- The fixed base of a drone's outer-rotor motor: it holds the bearings and stator.
- Datum: mounting face at z = 0, on the shaft's axis, z up.
- Mount: round seat 44 across, four M3 screws from below on a 25 circle. Toward the arm, midway between two screws, the seat has an opening for the leads, 10 wide, which starts 13 from the axis and runs outward.
- Bearings: two of 4 × 13 × 5, at z = 1 to 6 and 14 to 19. The shaft's collar pushes up on the lower inner ring.
- Stator: bore 16, from z = 9 to 19. Its windings hang down to z = 6, and its leads must leave downward.
- Rotor: 49.2 across at its lower edge, which is at z = 9.
- Loads: 25 N upward thrust, 0.45 N m peak torque, 7,000 rpm.
- Rain, 45 °C air plus the motor's own heat.
- 400 a year.

Both bearings and the stator must share one axis, which makes this a turned part. 6061 is light and carries heat from the stator to the mount.

A central post, 16 mm in diameter inside the stator, stands on the foot. The bore through both has a bearing seat at each end, 12.99 mm for a light press. The seats end at shoulders with an 11 mm bore between them. Thrust pushes the lower bearing up against its shoulder, so the press fit doesn't carry it.

The stator sits on a step at z = 9 and is bonded to the post. Peak torque puts 0.45 / 0.008 = 56 N on about 500 mm² of glue, or 0.11 MPa.

The foot is 5 mm thick, with M3 threads. Four 8.5 mm windows between them save weight, and the leads pass down through the one toward the arm. A rim 50 mm across rises to z = 8.3, which leaves 0.7 mm under the rotor.

CAD program (CadQuery, mm):

```python
"""Motor base."""

import math
import cadquery as cq

SEAT_R = 22
MOTOR_PCD = 25
MOTOR_R, FOOT_T, RIM_Z, POST_R, POST_TOP, DISH_R, SHOULDER_R = 25, 5, 8.3, 8, 19, 23.5, 9.5
BEARING_D, BEARING_W, BEARING_Z, BEARING_STOP_D = 13, 5, (1, 14), 11  # 624 ZZ
BEARING_SEAT_D = BEARING_D - 0.01  # pressed to a shoulder, with retaining compound for when the base is hot
STACK_Z = (9, 19)
BASE_WINDOW_R, BASE_WINDOW_D = 16.5, 8.5
MOTOR_SCREWS = [(MOTOR_PCD / 2 * math.cos(math.radians(a)), MOTOR_PCD / 2 * math.sin(math.radians(a))) for a in (45, 135, 225, 315)]


seat, stop = BEARING_SEAT_D / 2, BEARING_STOP_D / 2
section = [(seat + 0.3, 0), (SEAT_R, 0), (MOTOR_R, RIM_Z - 2.3), (MOTOR_R, RIM_Z), (DISH_R, RIM_Z), (DISH_R, FOOT_T), (SHOULDER_R, FOOT_T), (SHOULDER_R, STACK_Z[0]), (POST_R, STACK_Z[0]),
           (POST_R, POST_TOP - 0.3), (POST_R - 0.3, POST_TOP), (seat + 0.3, POST_TOP), (seat, POST_TOP - 0.3), (seat, BEARING_Z[1]), (stop, BEARING_Z[1]), (stop, BEARING_Z[0] + BEARING_W), (seat, BEARING_Z[0] + BEARING_W), (seat, 0.3)]
base = cq.Workplane("XZ").polyline(section).close().revolve(360, (0, 0), (0, 1))
windows = cq.Workplane("XY").polarArray(BASE_WINDOW_R, 0, 360, 4).circle(BASE_WINDOW_D / 2).extrude(FOOT_T)
screws = cq.Workplane("XY").pushPoints(MOTOR_SCREWS).circle(1.5).extrude(FOOT_T)

result = base.cut(windows).cut(screws)
```
